This crank sits on a walking robot's knee drive and works two rods that run down to the shank.

Measure z along the drive's axis from its mounting face, and angles about that axis. The output face is at z 11, 64 across, with six M6 threads on a 46 circle, the first at 0°. Three 8 mm pins stand 1.8 out of it, on a 37.8 circle at 90°, 210° and 330°. The thigh frame round the output ends at z 8 and stands still.

The rods turn on 12 mm headed pins, 45 from the axis at 90° and 270°. The pins' heads are 13.6 x 2. The rods' thrust faces lie at z 21, and the middle of each rod is 5.1 beyond.

Peak torque is 150 N m. Near the ends of travel each rod then carries 3.9 kN, one pushing and one pulling, and this reverses at every step. We build 40 a year, for outdoor use.

The room is fixed: the thigh frame ends at z 8 and the rods start at z 21. The crank fills z 9 to 21, 12 thick, and clears the frame by 1 mm. So nothing may stand out behind it, and the pins are pressed in from the back until their heads lie in 2 mm counterbores.

The pins decide the material. 3.9 kN acts 5.1 mm beyond the face, on a pin held over 10 mm. That loads the hole's mouth to about 230 MPa. 6061 yields near 275, so I take 7075, milled and anodised.

The outline wraps a hub of 35 radius and two eyes of 12 radius. An eye keeps about 140 mm² beside its pin, so 28 MPa.

A 2 mm recess centres the crank on the output, and three 8.1 holes take the drive's pins as dowels. The M6 heads are sunk 6 deep, which leaves 4 mm under them. Inside the screws a 24 mm hole saves weight.

CAD program (FreeCAD, mm):

```python
"""Knee crank. One rod pushes while the other pulls, so the bearings of drive and knee carry none of the torque."""

import math
import FreeCAD as App
import Part
from FreeCAD import Vector

PILOT_H = 2  # height of the housing's spigot, and depth of the output's recess in its link
PLANET_ANGLES = (90, 210, 330)
PIN_PRESS = 0.03  # interference of the knee pins and of the plain bushes
LEAD_IN = 0.4
CLEAR = {2: 2.2, 2.5: 2.9, 3: 3.4, 4: 4.5, 5: 5.5, 6: 6.6, 8: 9}
HEAD = {2: 3.8, 2.5: 4.5, 3: 5.5, 4: 7, 5: 8.5, 6: 10, 8: 13}  # ISO 4762


class DriveSize:
    """The sizes of one family of drives, and the levels that follow from them."""

    def __init__(self, module, plate, out, out_circle, out_d, hollow, sun, planet, needle):
        self.out, self.out_circle, self.out_d = out, out_circle, out_d
        self.hollow, self.needle = hollow, needle
        self.out_z = plate + 1 + PILOT_H  # the output's face
        self.planet_circle = module * (sun + planet)


LARGE = DriveSize(module=0.7, plate=8, out=6, out_circle=46, out_d=64, hollow=24, sun=11, planet=43, needle=(8, 12, 10))
BRACKET_T = 12
KNEE_CRANK = 45
KNEE_PIN = 12
KNEE_PIN_HEAD = (13.6, 2)
KNEE_EYE = 12


def polar(radius, angle):
    return radius * math.cos(math.radians(angle)), radius * math.sin(math.radians(angle))


def ring_of(diameter, count, start=0):
    """The points of a bolt circle."""
    return [polar(diameter / 2, start + 360 * k / count) for k in range(count)]


def belt(z, *wheels):
    """The outline that a belt takes anticlockwise round circles (u, v, radius), on the level z."""
    runs = []
    for (u0, v0, r0), (u1, v1, r1) in zip(wheels, wheels[1:] + wheels[:1]):
        way = math.atan2(v1 - v0, u1 - u0) - math.asin((r1 - r0) / math.hypot(u1 - u0, v1 - v0))
        out = Vector(math.sin(way), -math.cos(way), 0)
        runs.append((Vector(u0, v0, z) + out * r0, Vector(u1, v1, z) + out * r1))
    edges = []
    for (a, b), (c, _), (u, v, r) in zip(runs, runs[1:] + runs[:1], wheels[1:] + wheels[:1]):
        centre = Vector(u, v, z)
        middle = centre + ((b - centre) + (c - centre)).normalize() * r
        edges.append(Part.LineSegment(a, b).toShape())
        edges.append(Part.Arc(b, middle, c).toShape())
    return Part.Face(Part.Wire(edges))


UP, DOWN = Vector(0, 0, 1), Vector(0, 0, -1)


def drill(part, points, z, diameter, depth, way=DOWN):
    for x, y in points:
        part = part.cut(Part.makeCylinder(diameter / 2, depth, Vector(x, y, z), way))
    return part


def counterbore(part, points, z, size, thickness):
    """Holes in which cap screws lie flush."""
    part = drill(part, points, z, CLEAR[size], thickness)
    return drill(part, points, z, HEAD[size] + 0.5, size)


def seat(part, points, z, diameter, depth, way=DOWN):
    """Bores with a lead-in."""
    part = drill(part, points, z, diameter, depth, way)
    for x, y in points:
        part = part.cut(Part.makeCone(diameter / 2 + LEAD_IN, diameter / 2, LEAD_IN, Vector(x, y, z), way))
    return part


def out_points(s):
    return ring_of(s.out_circle, 6)


def planet_points(s):
    return [polar(s.planet_circle / 2, angle) for angle in PLANET_ANGLES]


def drive_flange(part, s, thickness):
    """Cuts the recess, dowel holes and screw holes by which a link, so thick over the output's face, sits on a drive."""
    part = seat(part, [(0, 0)], s.out_z - PILOT_H, s.out_d, PILOT_H, UP)
    part = drill(part, planet_points(s), s.out_z + thickness, s.needle[0] + 0.1, thickness)
    return counterbore(part, out_points(s), s.out_z + thickness, s.out, thickness)


def knee_pin_seats(part, points, z):
    """Each pin is pressed in from the back, until its head lies in the counterbore."""
    part = drill(part, points, z, KNEE_PIN - PIN_PRESS, BRACKET_T, UP)
    return drill(part, points, z, KNEE_PIN_HEAD[0] + 0.4, KNEE_PIN_HEAD[1], UP)


base, hub = LARGE.out_z - PILOT_H, (0, 0, LARGE.out_d / 2 + 3)
crank = belt(base, hub, (0, KNEE_CRANK, KNEE_EYE), hub, (0, -KNEE_CRANK, KNEE_EYE)).extrude(Vector(0, 0, BRACKET_T))
crank = drive_flange(crank, LARGE, BRACKET_T - PILOT_H)
crank = drill(crank, [(0, 0)], base + BRACKET_T, LARGE.hollow, BRACKET_T)
crank = knee_pin_seats(crank, ring_of(2 * KNEE_CRANK, 2, 90), base)

result = crank.removeSplitter()
Part.show(result)
```
